One of two half covers for a robot's wrist; the other closes it from below. A small lid, already designed, clips into this half.

Origin on the pitch axis: x along that axis, z toward the tool, y up. The halves meet at y = 0.

- Wrist frame: top face at y = 32.5, with M3 threads at x = ±12, z = 43 and a grease nipple, 8 mm across, at x = 0, z = 43.
- Along x, a Ø55 gear case enters from the −x side and a Ø28 pivot from the +x side.
- A Ø40 tool flange turns at the front, z = 80.
- The motor and its plugs reach back to z = −23.
- The wrist swings in a gap 74.6 mm wide.
- Lid: 46 mm wide, from z = −8 to the front, foot at y = 35, top at y = 45. Two 10 mm tabs at z = 16 hook under its seat, and swing up to 2 mm forward on removal. The moulding stub on its back edge needs room 8 mm wide.
- 200 a year.

The lid can hide both the screws and the nipple, so the cover is built round its seat. A tray is sunk into the roof with its floor at y = 35. With a 2.5 mm wall the floor's underside lands on the frame at 32.5, and the two screws clamp it there directly, without posts. A 10 mm hole lets the nipple through.

The cover is 71 mm wide, which leaves 1.8 mm each side in the gap, and runs from z = −48 to 80. Its back edge is rounded at R 30.

Each tab has a slot in the tray's floor, with 0.6 mm of room behind it and 2.6 mm ahead for its swing. A small relief in the tray's back wall is there for the lid's stub. It tapers by 3° a side, from 8.7 mm wide at its foot to 8.1 at its top. A foot of 8 mm would leave 7.4 at the top, which is 0.6 mm less than the stub needs.

ABS is moulded in one pull along y. The half openings for gear case, pivot and flange all reach the seam, so they need no slides. The flanks have 0.6° of draft, and the long inside corners beside the tray are rounded by half the wall.

The part in CadQuery (millimetres):

```python
"""Upper wrist cover."""

import cadquery as cq

WALL = 2.5
NOOK = WALL / 2
CLEARANCE = 3.4
GEAR_BODY_D = 55
PIVOT_NECK_D = 28
WRIST_HALF, WRIST_HEIGHT, WRIST_ENDS, WRIST_BACK_R, WRIST_EDGE = 35.5, 45, (-48, 80), 30, 4
HATCH_HALF = 23
HATCH_BACK = -8
HATCH_FLOOR = 35
HATCH_TAB = (16, 10)
HATCH_SLOT = (0.6, 2.6)
GATE_RELIEF = (8.7, 1.5, 3)  # in the tray's back wall, for the stub of the hatch's gate: its width at the foot, which leaves 8 at the top, its reach behind the hatch and its height
TRAY_NOOK = 0.8
YOKE_PLATE = (37, 49)
YOKE_HALF = 32.5
YOKE_LEFT = (22, 30)
YOKE_RIGHT = (23.5, 32)
WRIST_SCREWS = 12
ROLL_GREASE = (17, 2, 10)
FLANGE_D = 40


def oblong(width, height, radius):
    return cq.Sketch().rect(width, height).vertices().fillet(radius)


YOKE_MID = sum(YOKE_PLATE) / 2


def wrist_body(wall=0):
    back, front = WRIST_ENDS[0] + wall, WRIST_ENDS[1] - wall
    return (
        cq.Workplane("ZX", origin=(0, 0, (back + front) / 2))
        .rect(front - back, 2 * (WRIST_HALF - wall))
        .extrude(WRIST_HEIGHT - wall, taper=0.6)
        .faces(">Y")
        .edges("<Z")
        .fillet(WRIST_BACK_R - wall)
        .edges()
        .filter(lambda e: abs(e.Center().y) > 1 and (abs(e.Center().x) > 30 or e.Center().z > front - 2))
        .fillet(WRIST_EDGE - wall)
    )


def hatch_tray(wall=0):
    """The recess in which the hatch lies, open at the wrist's end."""
    half = HATCH_HALF + 0.4 + wall
    back, front = HATCH_BACK - 0.4 - wall, WRIST_ENDS[1] + 12
    tray = (
        cq.Workplane("XZ", origin=(0, WRIST_HEIGHT + 1, (back + front) / 2))
        .placeSketch(oblong(2 * half, front - back, 4 + wall))
        .extrude(WRIST_HEIGHT + 1 - HATCH_FLOOR + wall, taper=0.6)
    )
    if not wall:  # inside the cover the edge stays square, for the hatch's barbs
        tray = tray.faces("<Y").edges().fillet(TRAY_NOOK)
    return tray


def under_hatch():
    """The upper cover's room, with fillets where the tray meets its roof and its end."""
    reach = HATCH_HALF + WALL + 1
    seam = cq.selectors.BoxSelector(
        (-reach, HATCH_FLOOR - WALL - 0.1, HATCH_BACK - WALL - 1),
        (reach, WRIST_HEIGHT + 1, WRIST_ENDS[1] + 1),
        boundingbox=True,
    )
    return (
        wrist_body(WALL)
        .cut(hatch_tray(WALL))
        .edges(seam)
        .filter(lambda e: e.Center().y > WRIST_HEIGHT - WALL - 1 or e.Center().z > WRIST_ENDS[1] - WALL - 1)
        .fillet(NOOK)
    )


def wrist_cover():
    gear = cq.Workplane("YZ", origin=(-40, 0, 0)).circle(GEAR_BODY_D / 2 + 1).extrude(40 - YOKE_LEFT[1])
    pivot = cq.Workplane("YZ", origin=(YOKE_RIGHT[1], 0, 0)).circle(PIVOT_NECK_D / 2 + 2).extrude(40 - YOKE_RIGHT[1])
    flange = cq.Workplane("XY", origin=(0, 0, WRIST_ENDS[1] - 6)).circle((FLANGE_D + 3) / 2).extrude(8)

    seat = cq.Workplane("ZX", origin=(0, YOKE_HALF - 0.2, YOKE_MID))
    screws = seat.pushPoints([(0, -WRIST_SCREWS), (0, WRIST_SCREWS)]).circle(CLEARANCE / 2).extrude(WALL + 0.4)
    grease = seat.circle(ROLL_GREASE[2] / 2).extrude(WALL + 0.4)

    x0, x1 = HATCH_HALF - 3.4, HATCH_HALF + 0.25
    z0 = HATCH_TAB[0] - HATCH_TAB[1] / 2 - HATCH_SLOT[0]
    z1 = HATCH_TAB[0] + HATCH_TAB[1] / 2 + HATCH_SLOT[1]
    slots = (
        cq.Workplane("ZX", origin=(0, HATCH_FLOOR - 3, (z0 + z1) / 2))
        .pushPoints([(0, -(x0 + x1) / 2), (0, (x0 + x1) / 2)])
        .rect(z1 - z0, x1 - x0)
        .extrude(3 + TRAY_NOOK)
    )

    wide, behind, high = GATE_RELIEF
    relief = (
        cq.Workplane("ZX", origin=(0, HATCH_FLOOR - 3, HATCH_BACK))
        .placeSketch(oblong(2 * behind, wide, 0.6))
        .extrude(3 + high, taper=3)
    )

    cover = wrist_body().cut(hatch_tray()).cut(under_hatch())
    for hole in (gear, pivot, flange, screws, slots, relief, grease):
        cover = cover.cut(hole)
    return cover


result = wrist_cover()
```
